Each wheel of a six-wheeled delivery robot has a spring damper. Its upper eye needs a fixed pivot on the chassis. Distances run outward from the outer face of the chassis rail.

- Rail: aluminium, 10 mm thick, with a 12.02 mm reamed hole. Behind it lies a 2.5 mm sheet wall with a 9 mm hole, which a tool can reach from inside.
- Damper eye: 8 mm bore, 12 mm wide, its middle 49 mm out. It swings a few degrees with every bump.
- Worst load: 1,310 N across the eye.
- The damper must come off from the outside, without opening the chassis.
- Rain, grit and road salt.
- 600 a year.

The eye sits 49 mm out, so this is a short cantilever. At the rail it sees 1,310 N x 49 mm = 64 N m. I turn it from hexagon bar, 18 mm across flats, and leave the hexagon standing for 42.8 mm: it gives the stiffness, and its flats take the spanner.

An 11.95 mm pilot, 8 mm long, centres it in the 10 mm rail without reaching the sheet behind. An M8 thread, 23 mm deep, lets a screw from inside pull the hexagon's face against the rail. So that the stud cannot tip over the edge of that face, the screw must hold at least 64 N m / 8.5 mm = 7.5 kN.

The journal is 7.94 mm for the 8 mm eye. Its root carries 1,310 N x 6.2 mm, or about 165 MPa, which is why I use tempered 42CrMo4, zinc plated against salt. A groove of 6 mm diameter beyond the eye takes a clip that comes off from outside.

CAD program (OpenSCAD, mm):

```openscad
// Damper stud.

$fn = 96;
eps = 0.01;

damper_x = 219;
eye_d = 8;
eye_w = 12;
stud_af = 18;
tub_w = 320;
rail_t = 10;
rail_x = tub_w / 2 + rail_t;

// M8
PITCH = 1.25;
TAP_DRILL = 6.8;

clip_groove_d = 6;  // DIN 6799
clip_t = 0.7;

stud_collar_l = damper_x - eye_w / 2 - 0.2 - rail_x;
stud_pilot = [[11, -8], [11.95, -7.5], [11.95, 0], [stud_af - 1, 0], [stud_af + 4, 1.5]];

function reversed(list) = [for (i = [len(list) - 1 : -1 : 0]) list[i]];

// Revolves a profile of [diameter, z] about Z.
module spin(profile) {
    rotate_extrude()
        polygon([for (p = profile) [p[0] / 2, p[1]]]);
}

module hexagon(af, z0, z1) {
    translate([0, 0, z0])
        linear_extrude(z1 - z0)
            circle(r = af / 2 / cos(30), $fn = 6);
}

function drilled_depth(thread_l) = thread_l + ceil(3 * PITCH);

module blind_hole(d, depth) {
    spin([[0, eps], [d, eps], [d, -depth], [0, -depth - d / 2 * tan(20)]]);
}

module blind_thread(d, thread_l) {
    translate([0, 0, -thread_l])
        cylinder(d = d, h = thread_l + eps);
    blind_hole(TAP_DRILL, drilled_depth(thread_l));
}

function eye_journal(af, collar_l) =
    let (end = collar_l + eye_w + 4)
    [[eye_d - 1, end], [eye_d - 0.06, end - 0.5], [eye_d - 0.06, collar_l], [af - 1, collar_l], [af + 4, collar_l - 1.5]];

module eye_stud(af, collar_l, shank) {
    journal = eye_journal(af, collar_l);
    groove = collar_l + eye_w + 0.4;
    difference() {
        intersection() {
            spin(concat([[0, journal[0][1]]], journal, reversed(shank), [[0, shank[0][1]]]));
            hexagon(af, -30, journal[0][1] + 1);
        }
        spin([[clip_groove_d, groove], [10, groove], [10, groove + clip_t + 0.05], [clip_groove_d, groove + clip_t + 0.05]]);
    }
}

difference() {
    eye_stud(stud_af, stud_collar_l, stud_pilot);
    translate([0, 0, stud_pilot[0][1]])
        rotate([180, 0, 0])
            blind_thread(8, 23);
}
```
